Design the shaft of a small motor's rotor. Positions count from the motor's front face, positive to the rear. Two oil-filled bronze bushes for a 1 mm shaft sit at −0.8 to 0.7 mm and 13.9 to 15.4 mm. In front, a pinion of 0.98 mm bore is pressed on from −1.8 to −0.9 mm. A laminated core with a 1.05 mm bore sits from 2.75 to 8.7 mm and must not slip, and a commutator with a 0.99 mm bore from 10.65 to 13.6 mm. Two PTFE thrust washers of 0.98 mm bore are pushed on, at 0.8 to 1 mm and 13.6 to 13.8 mm. The rear cap leaves room up to 16.2 mm. Speed is about 15,000 rpm, stall torque 2.4 mN m, with 2.8 N sideways from the pinion's teeth. Volume: 100,000 a year.

Strength is not the problem: the teeth's 2.8 N, 1.3 mm ahead of the front bush's middle, bends the 1 mm shaft with 32 × 2.8 × 1.3 / π = 37 MPa. Wear in the bushes and grip on the core decide the design.

The shaft is 420 stainless, cut from wire, pointed, hardened, and ground to 1 mm at both ends in one plunge, so that the two journals share an axis. It is 17.7 mm long: flush with the pinion's front, and 0.5 mm past the rear bush.

Under the core it has a straight knurl, 1.1 mm over its crests and 5.95 mm long. The core's 1.05 mm bore slides freely over the journal and then bites on the knurl, so the journal isn't scored and no glue is needed. Commutator and pinion are pressed on the plain ground parts. Chamfers of 0.1 mm at both ends lead them on.

The model, in OpenSCAD:

```openscad
// Rotor shaft. Two ground journals, and a straight knurl between them that carries the core.
// z counts rearward from the shaft's front end, which lies 1.8 mm ahead of the motor's front face.

$fn = 96;

PLATE_T = 0.8;
FRONT_BAY = 4.3;
REAR_BAY = 2.3;
MIDDLE_H = PLATE_T + FRONT_BAY;
REAR_H = MIDDLE_H + PLATE_T + REAR_BAY;
GEARBOX_L = REAR_H + PLATE_T;
LEAD_IN = 0.1;
MOTOR_PINION_H = 7.2;
PILOT_H = 0.8;
ROTOR_SHAFT_D = 1;
ROTOR_SHAFT_TOP = 15.9;
KNURL_D = 1.1;  // under the core
ROTOR_BUSH_L = 1.5;
WASHER_T = 0.2;
END_PLAY = 0.1;  // at each washer; can, cap and the gauged rotor use up 0.13 of the two at most
LAMINATION_T = 0.35;
LAMINATIONS = 17;
INSULATOR_L = 1.75;
FRONT_WASHER_H = ROTOR_BUSH_L - PILOT_H + END_PLAY;
CORE_H = FRONT_WASHER_H + WASHER_T + INSULATOR_L;
CORE_L = LAMINATIONS * LAMINATION_T;
ROTOR_SHAFT_FOOT = MOTOR_PINION_H - GEARBOX_L;
ROTOR_SHAFT_L = ROTOR_SHAFT_TOP - ROTOR_SHAFT_FOOT;

// Cylinder standing on z = 0, chamfered at both ends
module chamfered_rod(d, l, c) {
    rotate_extrude()
        polygon([
            [0, 0],
            [d / 2 - c, 0],
            [d / 2, c],
            [d / 2, l - c],
            [d / 2 - c, l],
            [0, l]
        ]);
}

union() {
    chamfered_rod(ROTOR_SHAFT_D, ROTOR_SHAFT_L, LEAD_IN);
    translate([0, 0, CORE_H - ROTOR_SHAFT_FOOT])
        cylinder(d = KNURL_D, h = CORE_L);
}
```
